- What it does: takes a motor's torque from behind a robot's elbow to a gear in the wrist, 14 N m at up to 3,000 rpm. A 121:1 reducer follows.
- Datum: elbow axis, distances forward along the shaft.
- Motor shaft: ends at -135. Its coupling has a keyed 15 mm bore from -133 to -110.
- Needle bearings for a 15 mm shaft: -108 to -94 and 674.5 to 688.5. They are pressed in after this part is in place.
- Between them it runs inside a tube with a 20 mm bore.
- Ball bearings, bore 15: 689.5 to 700.5, and 846 to 851.
- Mitre gear, bore 15, keyed: 738.5 to 769.5.
- Keys are 5 mm wide.
- Yearly need: 1,200.

The bearings fix 15 mm at the seats, so the free choice is what lies between. Drawn Cf53 bar of 16 mm is left as it is there, with 2 mm of room in the tube. The needle bearings go in later, so the thicker middle need not pass them.

The rear 46 mm are ground to 15 h6 for coupling and needles. Of the front 180 mm, the first 18.5 are ground to 15 h6 for needles, and the rest to 15.012 mm for two ball bearings and gear. The step lies at 689, in the 1 mm between needle and ball bearing. The shaft is 983.5 mm long and starts 2 mm clear of the motor's. Each keyseat takes a 20 mm key.

The needles run straight on the shaft, and on drawn C45 their two tracks would wear: it has about 250 HV, and needles need about 670. Induction hardening is only sure to bring C45 to about 600 HV. So the shaft is made of Cf53 bar, with both tracks induction-hardened to 670 HV, 1 mm deep after grinding. The rear keyseat ends 2 mm from its needle bearing, so a copper plug keeps its edges from overheating meanwhile. Hardening can bend so thin a shaft, so it is straightened before it is ground.

One size won't do for both kinds of bearing: the ball bearings' press fit is 15.012 mm, and needles take 15.000 at most to run on. The front needle bearing can still slide over the thicker seat on its way in, as its needles leave at least 15.016 mm.

Plain torsion is 16 x 14,000 / (π x 15³) = 21 MPa, before the keyseats' notch effect. The shaft winds up by less than 1.8°, or 0.015° behind the reducer.

Its weak point is whirling: with the needle bearings as plain hinges, 782 mm apart, the critical speed is about 3,190 rpm. The two ball bearings stiffen the front end, but the rear needles have only the sliding coupling beside them, so a run-up test must confirm it.

CAD program (CadQuery, mm):

```python
"""Inner shaft."""

import cadquery as cq

FOREARM = 1000
TIGHT = 0.012  # at ball bearings
TRACK = -0.005  # where needles run: 15 h6, induction-hardened to 670 HV, 1 mm deep after grinding
FRONT_TRACK_TO = 689  # midway between the front needle bearing and the ball bearing beside it
KEY_W = 5
KEY_L = 20
KEY_SUNK = 3
WRIST_MOTOR_STUB = 45
ARM_REAR = -160
PLATE_T = 20
MOTOR_X = ARM_REAR - PLATE_T
INNER_D = 15
SHAFT_GAP = 2  # between the A5 motor's shaft and the inner shaft, which slides in the coupling
INNER_FROM = MOTOR_X + WRIST_MOTOR_STUB + SHAFT_GAP
A5_CROSS = -200
MITRE_BACK = 58
MITRE_FRONT = 30.5
INNER_TO = A5_CROSS + 51  # the foremost bearing's front face, from the wrist's centre; the shaft ends 0.5 short of it
GEAR_KEY = (MITRE_BACK + MITRE_FRONT) / 2  # from the apex to the middle of a mitre gear's key

d = INNER_D
z0, z1 = INNER_FROM, FOREARM + INNER_TO - 0.5
seats = (46, 180)
keys = (INNER_FROM + 13, FOREARM + A5_CROSS - GEAR_KEY)


def ground(fit, start, end):
    """What the grinding takes off the stock between two heights."""
    return (
        cq.Workplane("XY", origin=(0, 0, start))
        .circle(d / 2 + 1)
        .circle((d + fit) / 2)
        .extrude(end - start)
    )


def key_seat(z):
    """A keyway in a shaft's +x side, centred at z."""
    return (
        cq.Workplane(cq.Plane(origin=(d / 2 - KEY_SUNK, 0, z), xDir=(0, 0, 1), normal=(1, 0, 0)))
        .slot2D(KEY_L, KEY_W)
        .extrude(KEY_SUNK + 1)
    )


# The drawn stock with its ends chamfered; half of each chamfer is left by the grinding, as a lead-in.
piece = (
    cq.Workplane("XY", origin=(0, 0, z0))
    .circle((d + 1) / 2)
    .extrude(z1 - z0)
    .faces("<Z or >Z")
    .edges()
    .chamfer(1)
)

piece = piece.cut(ground(TRACK, z0, z0 + seats[0]))
piece = piece.cut(ground(TIGHT, z1 - seats[1], z1))
piece = piece.cut(ground(TRACK, z1 - seats[1], FRONT_TRACK_TO))  # the front needles' track

for z in keys:
    piece = piece.cut(key_seat(z))

result = piece
```
